- Covers the place where a serving robot's left post passes through its deck, and presses a foam seal down there.
- Datum: the post's axis, on the deck; x points outward, y to the robot's front.
- Post: 28 × 60 mm. A nut in its rear slot takes an M5 screw, 9 mm above the deck.
- Seal: 36 × 70 mm, to be held at 3.4 mm high.
- The deck ends at x 19 and is 74 mm wide there.
- The plastic ring round the deck has a bay, open to x 23.5 and y ±38.5, with corners of 5.5 mm.
- Sealant beds this part, the seal and the ring on the deck, and fills the gap between this part and the ring, so that no drink runs down into the robot.
- Drink that runs down the post must get out again onto the deck.
- Guests see it, and it is wiped daily.
- 150 a year.

This is a small collar with a different job on every side, so I print it in ABS, standing on its top face, and paint it. It slides down over the post with 0.5 mm of play at each side.

Fore and aft, the opening is shifted by half a millimetre. The rear wall then bears on the post where the screw pulls, and isn't bent across a gap. Underneath, a recess 3.4 mm deep sets the seal's squeeze: the trim lands on the deck and can't crush it further.

On the outside a lip drops 5 mm past the deck's edge, to x 23, and fills the bay but for a gap of 0.5 mm, which the sealant closes. Toward the trays the wall slopes from 18 mm high down to a thin toe, which a cloth passes over. Near the post's front corner a 3 mm hole toward the trays, 4.4 mm up and reaching down to the seal's top, drains the collar onto the deck.

CAD program (OpenSCAD, mm):

```openscad
// Left foot trim.

$fn = 96;
eps = 0.01;

CLEAR_5 = 5.5;  // clearance hole, ISO 273
FOAM_T = 5;
FOAM_SQUEEZE = 1.6;
FOAM_ROOM = FOAM_T - FOAM_SQUEEZE;
DECK_EAR = [19, 74];
SEAL_SIZE = [36, 70];
POST_W = 28;
POST_DEPTH = 60;
POST_CORNER = 3;
TRIM_H = 18;
TRIM_IN = 21;
TRIM_TOE = 34;
TRIM_OUT = 23;
TRIM_DROP = 5;
TRIM_DEPTH = 76;
TRIM_CORNER = 5;
TRIM_PLAY = 0.5;
TRIM_CHAMFER = 1.5;
DRAIN_D = 3;
DRAIN_Z = 4.4;

side = -1;

heel = DECK_EAR[0] + TRIM_PLAY;
outline = [
    [-TRIM_TOE, 0], [heel, 0], [heel, -TRIM_DROP], [TRIM_OUT, -TRIM_DROP],
    [TRIM_OUT, TRIM_H], [-TRIM_IN, TRIM_H], [-TRIM_TOE, 1]
];

module rounded_rectangle(size, r) {
    offset(r = r)
        square([size[0] - 2 * r, size[1] - 2 * r], center = true);
}

// upright with a chamfered top
module corner_post() {
    translate([0, 0, -TRIM_DROP - eps])
        cylinder(r = TRIM_CORNER, h = TRIM_H - TRIM_CHAMFER + TRIM_DROP + eps);
    translate([0, 0, TRIM_H - TRIM_CHAMFER])
        cylinder(r1 = TRIM_CORNER, r2 = TRIM_CORNER - TRIM_CHAMFER, h = TRIM_CHAMFER);
}

// rounded at the outer corners, chamfered along the top; the toe end runs past the outline
module envelope() {
    hull()
        for (x = [-TRIM_TOE, TRIM_OUT - TRIM_CORNER], y = [-1, 1])
            translate([x, y * (TRIM_DEPTH / 2 - TRIM_CORNER), 0])
                corner_post();
}

module trim() {
    difference() {
        intersection() {
            rotate([90, 0, 0])
                linear_extrude(height = TRIM_DEPTH + 2, center = true)
                    polygon(outline);
            envelope();
        }

        // it bears on the post behind its screw
        translate([0, -side * TRIM_PLAY, -eps])
            linear_extrude(height = TRIM_H + 2 * eps)
                rounded_rectangle([POST_W + 2 * TRIM_PLAY, POST_DEPTH + 2 * TRIM_PLAY], POST_CORNER);

        // the seal's seat
        translate([0, 0, -eps])
            linear_extrude(height = FOAM_ROOM + eps)
                rounded_rectangle([SEAL_SIZE[0] + 2 * TRIM_PLAY, SEAL_SIZE[1] + 2 * TRIM_PLAY], POST_CORNER);

        // what runs down the post drains onto the deck
        translate([0, -side * POST_DEPTH / 2, DRAIN_Z])
            rotate([0, -90, 0])
                cylinder(d = DRAIN_D, h = TRIM_TOE);

        // the screw at the rear
        translate([0, side * TRIM_DEPTH / 2, TRIM_H / 2])
            rotate([90, 0, 0])
                cylinder(d = CLEAR_5, h = 20, center = true);
    }
}

trim();
```
